This is the filling of a small research aircraft's equipment deck. It keeps two 0.2 mm skins 4 mm apart. Positions are from the deck's centre, in mm.

- The deck is 166 square. A trim channel grips the outer 4.5 of its edge.
- Both skins have a central opening of 30 x 80 (x by y), with corners of radius 6, which must stay open.
- Bushes of 10.5 diameter sit at (±62, ±62).
- Feet of 9 diameter sit at (±26, ±39.5).
- Posts of 5.5 diameter pass through at x = -24 and 40 with y = -49.5 and -10.5, and at x = -68 and -41 with y = ±36.
- All of these are bonded in.
- The deck carries about 160 g of electronics, or 14 N in a 9 g landing. The bushes take the tower's clamping force.
- Every gram counts. Use is dry.
- Six are needed a year.

The skins carry the bending, so the core has to hold them apart, carry the shear between them and give them something to bond to. I cut it from 4 mm foam sheet on a laser, which needs no tool for six pieces a year and makes every hole in one pass. The sheet must be a rigid foam without PVC: PVC foam, a common sandwich core, gives off hydrogen chloride under the laser, which is toxic and corrodes the machine.

Hexagonal cells 14 mm across flats, with 2 mm webs, open (14/16)² = 77% of the area wherever the pattern runs. I leave out any cell that would come within about 2 mm of a hole, the central opening or the outer edge. Each bush and post therefore has a closed ring of foam to bond to, and the trim grips a continuous rim.

The holes are 0.2 mm larger in diameter than the parts in them, which leaves room for adhesive. The central opening follows the skins.

CAD program (CadQuery, mm):

```python
"""Middle deck core."""

import math
import cadquery as cq

COLUMN = 62
BOND = 0.2  # play round what is bonded into a deck
DECK = 166
CORE = 4
CELL, CELL_WEB = 14, 2
VENT = (30, 80, 6)  # in the middle deck, under the computer
BUSH_D = 10.5
COLUMNS = [(-COLUMN, COLUMN), (COLUMN, COLUMN), (COLUMN, -COLUMN), (-COLUMN, -COLUMN)]
POST_SPIGOT_D = 5.5
INERTIAL_FOOT_D = 9  # feet that lie between a deck's skins
IMU_POSTS = [(x, y) for x in (-26, 26) for y in (-39.5, 39.5)]
GPS_AT = (8, -30)
GPS_POSTS = [(GPS_AT[0] + x, GPS_AT[1] + y) for x in (-32, 32) for y in (-19.5, 19.5)]
MICRO_X = -54.5
MICRO_POSTS = [(MICRO_X + x, y) for x in (-13.5, 13.5) for y in (-36, 36)]

HOLES = [(COLUMNS, BUSH_D), (IMU_POSTS, INERTIAL_FOOT_D), (GPS_POSTS + MICRO_POSTS, POST_SPIGOT_D)]


def cells():
    """Centres of the honeycomb's cells; the core stays solid round holes and along edges."""
    pitch = CELL + CELL_WEB
    wide, long = CELL / 2 + CELL_WEB, CELL / math.sqrt(3) + CELL_WEB
    count, edge = int(DECK / pitch), DECK / 2
    width, length, _ = VENT
    grid = [((i + j % 2 / 2) * pitch, j * pitch * math.sqrt(3) / 2) for j in range(-count, count + 1) for i in range(-count, count + 1)]
    return [(x, y) for x, y in grid if abs(x) + wide < edge and abs(y) + long < edge
            and all(math.dist((x, y), p) > long + d / 2 for places, d in HOLES for p in places)
            and (abs(x) > width / 2 + wide or abs(y) > length / 2 + long)]


core = cq.Workplane("XY").box(DECK, DECK, CORE, centered=(True, True, False))
for places, diameter in HOLES:
    core = core.cut(cq.Workplane("XY").pushPoints(places).circle((diameter + BOND) / 2).extrude(CORE))

vent = (
    cq.Workplane("XY")
    .box(VENT[0], VENT[1], CORE, centered=(True, True, False))
    .edges("|Z")
    .fillet(VENT[2])
)

# local x runs along the deck's y, so that the cells have their corners fore and aft
honeycomb = (
    cq.Workplane(cq.Plane(origin=(0, 0, 0), xDir=(0, 1, 0), normal=(0, 0, 1)))
    .pushPoints([(y, -x) for x, y in cells()])
    .polygon(6, 2 * CELL / math.sqrt(3))
    .extrude(CORE)
)

result = core.cut(vent).cut(honeycomb)
```
